A lead screw moves up and down inside a rotating bronze nut, and at the bottom of its travel it needs a positive stop. Your part sits on the screw's tip and lands on a step in the nut.

Take that step as zero, with the screw at the bottom. The nut's bore is 9 mm above the step, and the thread's mouth in it is 6 mm. The screw's 6 mm tip stands 2 mm above the step, with two flats 4.46 mm apart over that height. An M3 × 8 screw, head 5.6 mm across and 2.4 mm high, goes into the tip. The lead screw rises 21 mm, and the head must stay inside the nut, which ends at 28 mm.

A person may force the stop with 2 N m. That presses your part with about 2 kN, while the turning nut drags on it with about 0.9 N m. This drag would loosen the M3 screw and must not reach it. It works in air, near grease. Quantity: 2,000 a year.

The drag of the nut has to go into the lead screw, not into the M3 screw. A slot 4.5 mm wide and 2 mm deep across the underside therefore fits over the two flats, with 0.04 mm of play. The washer cannot turn, so it cannot unscrew what holds it.

Above the slot 2 mm of metal remains under the screw head. The M3 × 8 screw then still enters the tip by 6 mm, twice its diameter. Total height is 4 mm; with the head and the full travel that makes 4 + 2.4 + 21 = 27.4 mm, inside the nut's 28 mm.

The outside is 8.6 mm, which leaves 0.2 mm a side in the bore. The 3.2 mm hole lets the washer shift by only 0.1 mm, so it does not rub. Beside the slot, two lands of about 17 mm² together meet the step: 2,000 / 17 = 118 MPa.

17-4PH stainless is strong enough for the narrow lands and needs no plating. The washer is turned from bar, faced on both sides, and the slot is milled.

CAD program (OpenSCAD, mm):

```openscad
// Stop washer. Lands on the step in the nut at the bottom of the lead screw's travel. Its slot keeps the nut's drag off the stop screw.

$fn = 96;

washer_d = 8.6;
washer_bore = 3.2;
washer_h = 4;
washer_edge = 0.8;
key_w = 4.5;  // slot over the flats on the lead screw's tip
key_h = 2;
eps = 0.01;

// A round feature from z0 up to z1.
module boss(d, z0, z1) {
    translate([0, 0, z0])
        cylinder(d = d, h = z1 - z0);
}

module bore(d, z0, z1) {
    boss(d, z0 - eps, z1 + eps);
}

module washer() {
    difference() {
        union() {
            boss(washer_d, 0, washer_h - washer_edge);
            translate([0, 0, washer_h - washer_edge])
                cylinder(d1 = washer_d, d2 = washer_d - 2 * washer_edge, h = washer_edge);
        }
        bore(washer_bore, 0, washer_h);
        translate([-washer_d, -key_w / 2, -eps])
            cube([2 * washer_d, key_w, key_h + eps]);
    }
}

washer();
```
